Between a drone's motor and the round pod below it goes a mounting piece that passes on 13 N of upward thrust and 0.25 N m of torque, outdoors and in steady vibration. The motor is 35 mm across. From its axis, it has four M3 threads, 4 mm deep, in a cross at 45° to the boom, one pair 19 mm apart and the other 25 mm; its shaft ends 1.8 mm below its base and carries a 7 mm clip. The pod is 50 mm across and offers M2.5 threads at 20 mm radius, 20° to either side of the line across the boom. Under each of the motor's threads it has a pocket for a screw head, 6.4 mm wide and 2 mm deep. On the outboard side a collar of the pod, 11.5 mm wide with its inner face 16.2 mm from the axis, comes up to guide the motor's leads. With four motors to an aircraft, 400 are needed a year.

All the interfaces lie in one plane, so a flat disc does the job, routed and drilled from phenolic laminate. It is 50 mm across, to close the top of the pod.

The thickness is 2 mm. That lets an M3 x 6 screw from below fill the motor's 4 mm thread without passing it, and it takes in the 1.8 mm of shaft that stands out under the motor. A 9.5 mm hole in the middle gives the turning clip 1.25 mm all round.

The motor screws go in from below and the pod screws from above, outside the motor, so the motor can be fitted to its disc on the bench. Torque puts only 0.25/(4 × 0.02) = 3 N on each pod screw.

A notch in the outboard edge leaves 0.3 mm round the collar, so the leads touch the collar and not the disc's cut edge.

The part in CadQuery (millimetres):

```python
"""Motor disc."""

import math
import cadquery as cq

M3_CLEAR = 3.4
M25_CLEAR = 2.8
POD_D = 50
POD_PLAY = 0.3
POD_BOLT_R, POD_BOLT_ANGLES = 20, (70, 110, 250, 290)
DISC_T = 2
DISC_EYE_D = 9.5
COLLAR_X = 16.2
COLLAR_W = 11.5
MOTOR_CROSS, MOTOR_CROSS_ANGLE = (19, 25), 45  # M3; the leads leave between two screws


def polar(radius, angle):
    return radius * math.cos(math.radians(angle)), radius * math.sin(math.radians(angle))


POD_BOLTS = [polar(POD_BOLT_R, a) for a in POD_BOLT_ANGLES]
MOTOR_HOLES = [polar(MOTOR_CROSS[k % 2] / 2, MOTOR_CROSS_ANGLE + 90 * k) for k in range(4)]


def lead_notch(grow):
    """The notch for the pod's collar, whose edge lies so far outside the collar's faces."""
    return (
        cq.Workplane("XY")
        .box(POD_D / 2, COLLAR_W + 2 * grow, DISC_T, centered=(False, True, False))
        .edges("|Z")
        .fillet(2 + grow)
        .translate((COLLAR_X - grow, 0, 0))
    )


disc = (
    cq.Workplane("XY")
    .circle(POD_D / 2)
    .circle(DISC_EYE_D / 2)
    .pushPoints(MOTOR_HOLES)
    .circle(M3_CLEAR / 2)
    .pushPoints(POD_BOLTS)
    .circle(M25_CLEAR / 2)
    .extrude(DISC_T)
    .cut(lead_notch(POD_PLAY))
)

result = disc
```
